Guests put drinks down on a robot's screen, so the joint between the display and the cap round it must be sealed under a loose cover plate. The cap has a round floor 357 mm across with a small radius at its rim and drains at the front. From its centre, a display frame of 236 × 156 mm lies flush in an opening 239 × 159 mm at y −7; its glass, 217 × 136 mm, stands up through the cover plate. The display's own front is sealed to IP65. A post 20 mm thick rises at y 90, and 8 mm magnets go down into screw wells on a 258 × 110 mm pattern. There is 1 mm of height. The seal is renewed whenever the cap comes off. 1,500 a year, plus spares.

One flat sheet can cover the whole joint, where separate seals would each need a groove. I use 1 mm self-adhesive EPDM, cut in one stroke on a steel-rule die.

It is 355 mm across, 1 mm clear of the wall all round, so it lies flat and does not climb the radius. The window is 217.6 × 136.6 mm, 0.3 mm from the glass on each side. The sheet therefore sticks to more than 9 mm of the display's frame, bridges the 1.5 mm gap and sticks to the cap's floor beyond.

The post and the magnets pass through it. Their holes are 0.6 mm undersize, 19.4 and 7.4 mm, so the rubber stretches round them and grips. Water then has no open way down and runs over the sheet to the drains.

The part in build123d (millimetres):

```python
"""Head membrane."""

from build123d import *

BEZEL_R = 178
SCREEN, SCREEN_Y = (217, 136), -7
CAP_SCREWS = (258, 110)
MAGNET = (8, 8)
MEMBRANE_D, MEMBRANE_T, MEMBRANE_GRIP = 2 * BEZEL_R - 1, 1, 0.6  # stuck over the cap's floor and the display's frame, and stretched round the magnets and the post (SPACER_D)
SIGN_Y = 90
SPACER_D = 20
SIDES = (1, -1)
CUT = Mode.SUBTRACT


def grid(w, h, x=0, y=0):
    return [(x + i * w / 2, y + j * h / 2) for i in SIDES for j in SIDES]


def pad(plane, points, size, height, taper=0, radius=0, mode=Mode.ADD):
    """Round (size is a diameter) or rectangular bosses, pockets or holes, grown from a plane."""
    with BuildSketch(plane) as outline:
        with Locations(*points):
            if not isinstance(size, tuple):
                Circle(size / 2)
            elif radius >= min(size) / 2:
                SlotOverall(max(size), min(size), rotation=90 * (size[1] > size[0]))
            elif radius:
                RectangleRounded(*size, radius)
            else:
                Rectangle(*size)
    return extrude(outline.sketch, height, dir=plane.z_dir, taper=taper, mode=mode)


def bore(plane, points, size, depth, radius=0):
    """Holes or windows that run from a plane along its normal."""
    pad(plane, points, size, depth, radius=radius, mode=CUT)


MEMBRANE_HOLES = [((0, SIGN_Y), SPACER_D - MEMBRANE_GRIP), *((at, MAGNET[0] - MEMBRANE_GRIP) for at in grid(*CAP_SCREWS))]
MEMBRANE_WINDOW = (SCREEN[0] + 0.6, SCREEN[1] + 0.6)

with BuildPart() as membrane:
    pad(Plane.XY, [(0, 0)], MEMBRANE_D, MEMBRANE_T)
    bore(Plane.XY, [(0, SCREEN_Y)], MEMBRANE_WINDOW, MEMBRANE_T, MEMBRANE_T)
    for at, d in MEMBRANE_HOLES:
        bore(Plane.XY, [at], d, MEMBRANE_T)

result = membrane.part
```
